In a power strip, the like contacts of eight C13 outlets are joined by one conductor; 18,000 are needed a year. It lies on a moulded support, behind the outlet blocks. Measured from its middle, the outlets lie 16.75, 41.75, 66.75 and 91.75 mm either way. Flat pins, 2 mm thick and 4 mm wide, come in from the front and reach to within 8 mm of the blocks' rear plane. The pockets are 17.6 mm deep from that plane. Neighbouring conductors run 7 mm away, centre to centre, and need 2.5 mm of creepage between them. A wire arrives at one end on a 6.3 × 0.8 mm push-on terminal, whose seat begins 9.6 mm behind the plane. The current is 16 A, and 20 A at the breaker's rating. Three such contacts together should hold a plug with 10 to 50 N.

Rail, sixteen leaves and tab are one stamping, so there is no joint between tab and leaves. Half-hard brass C260, 0.8 mm thick, conducts, springs and matches the tab's standard thickness. Tin plating protects the contacts.

The rail is a channel 4 mm wide, which leaves 3 mm to its neighbour. Its 7.8 mm height gives 13.6 mm² of section, or 1.2 A/mm² at 16 A; the short neck to the tab, 6.3 × 0.8 mm, carries 3.2 A/mm².

Each leaf continues a channel wall upward, so the wall flexes with it and softens the spring. A pair narrows to 0.8 mm at 13 mm height and flares to 2.2 mm at the tip to guide the pin. A 2 mm pin moves each leaf 0.6 mm. I estimate 9 N a leaf; six leaves at friction 0.2 to 0.45 then hold 11 to 24 N, to be tested.

The tab extends one wall beyond the end, with chamfered corners. The parts are blanked and formed on a multi-slide.

The part in FreeCAD (millimetres):

```python
"""Bus rail. One stamping: a channel below z = 0, a pair of contact leaves for each of eight outlets, and a push-on tab."""

import math

import FreeCAD as App
import Part
from FreeCAD import Vector

PITCH = 25
BLOCK_PITCH = 108.5
OUTLETS = [(k - 1.5) * PITCH for k in range(4)]
BANK_BLOCKS = (-BLOCK_PITCH / 2, BLOCK_PITCH / 2)
BANK_OUTLETS = [block + y for block in BANK_BLOCKS for y in OUTLETS]
BLADE_W, BLADE_T, BLADE_H, BLADE_LEAD = 6.3, 0.8, 8, 1  # push-on tab to IEC 61210
RAIL_W = 4
RAIL_H = 7.8
RAIL_L = 192.5
RAIL_T = BLADE_T
RAIL_R = 0.7
TAB_GAP = 1
TAB_X, TAB_Y = (RAIL_T - RAIL_W) / 2, -RAIL_L / 2 - TAB_GAP - BLADE_W / 2
LEAF_W, ROOT_H, WAIST, WAIST_H, MOUTH, LEAF_H = 5.5, 1.5, 0.8, 13, 2.2, 15  # gaps between two leaves, and their heights
LEAF = [((gap + RAIL_T) / 2, z) for gap, z in ((RAIL_W - 2 * RAIL_T, 0), (RAIL_W - 2 * RAIL_T, ROOT_H), (WAIST, WAIST_H), (MOUTH, LEAF_H))]
BACK_T = 9.6


def rounded_box(width, length, height, r):
    """A box on z = 0 with its two long bottom edges rounded."""
    box = Part.makeBox(width, length, height, Vector(-width / 2, -length / 2, 0))
    centres = [(edge, edge.CenterOfMass) for edge in box.Edges]
    edges = [edge for edge, c in centres if abs(c.y) < 1e-6 and abs(c.z) < 1e-6]
    return box.makeFillet(r, edges)


def channel(width, height, length, t, r):
    """A folded U that stands on its back."""
    inside = rounded_box(width - 2 * t, length, height - t, r)
    return rounded_box(width, length, height, r + t).cut(inside.translated(Vector(0, 0, t)))


def folded(corners, t, r):
    """Section of a sheet whose middle runs through the corners."""
    points = [Vector(x, 0, z) for x, z in corners]
    runs = [(b - a).normalize() for a, b in zip(points, points[1:])]
    normals = [Vector(-run.z, 0, run.x) * (t / 2) for run in runs]

    # Ends of the straight runs and middles of the bends, each with the offset to the sheet's surface
    stops = [(points[0], normals[0])]
    for i, corner in enumerate(points[1:-1]):
        half = runs[i].getAngle(runs[i + 1]) / 2
        setback = (r + t / 2) * math.tan(half)
        inward = (runs[i + 1] - runs[i]).normalize()
        middle = corner + inward * ((r + t / 2) * (1 / math.cos(half) - 1))
        stops.append((corner - runs[i] * setback, normals[i]))
        stops.append((middle, (normals[i] + normals[i + 1]).normalize() * (t / 2)))
        stops.append((corner + runs[i + 1] * setback, normals[i + 1]))
    stops.append((points[-1], normals[-1]))

    left = [p + n for p, n in stops]
    right = [p - n for p, n in reversed(stops)]
    edges = []
    for side, other in ((left, right), (right, left)):
        for i in range(0, len(side) - 1, 3):
            edges.append(Part.LineSegment(side[i], side[i + 1]).toShape())
            if i + 3 < len(side):
                edges.append(Part.Arc(side[i + 1], side[i + 2], side[i + 3]).toShape())
        edges.append(Part.LineSegment(side[-1], other[0]).toShape())
    return Part.Face(Part.Wire(edges))


# The channel's walls flex with the leaves: a 2 mm pin is gripped with about 9 N a side
rail = channel(RAIL_W, RAIL_H, RAIL_L, RAIL_T, RAIL_R).translated(Vector(0, 0, -RAIL_H))

leaf = folded(LEAF, RAIL_T, RAIL_R).extrude(Vector(0, LEAF_W, 0))
other_leaf = leaf.mirror(Vector(0, 0, 0), Vector(1, 0, 0))
leaves = []
for y in BANK_OUTLETS:
    start = Vector(0, y - LEAF_W / 2, 0)
    leaves += [leaf.translated(start), other_leaf.translated(start)]

tab_x = TAB_X - RAIL_T / 2
tab_y = TAB_Y - BLADE_W / 2
tip_z = -BACK_T - BLADE_H
outline = [
    (tab_y, 0),
    (tab_y, tip_z + BLADE_LEAD),
    (tab_y + BLADE_LEAD, tip_z),
    (tab_y + BLADE_W - BLADE_LEAD, tip_z),
    (tab_y + BLADE_W, tip_z + BLADE_LEAD),
    (tab_y + BLADE_W, 0),
    (tab_y, 0),
]
tab = Part.Face(Part.makePolygon([Vector(tab_x, y, z) for y, z in outline])).extrude(Vector(RAIL_T, 0, 0))
neck_h = RAIL_H - RAIL_T - RAIL_R
neck = Part.makeBox(RAIL_T, BLADE_W + TAB_GAP, neck_h, Vector(tab_x, tab_y, -neck_h))

result = rail.multiFuse(leaves + [tab, neck]).removeSplitter()
Part.show(result)
```
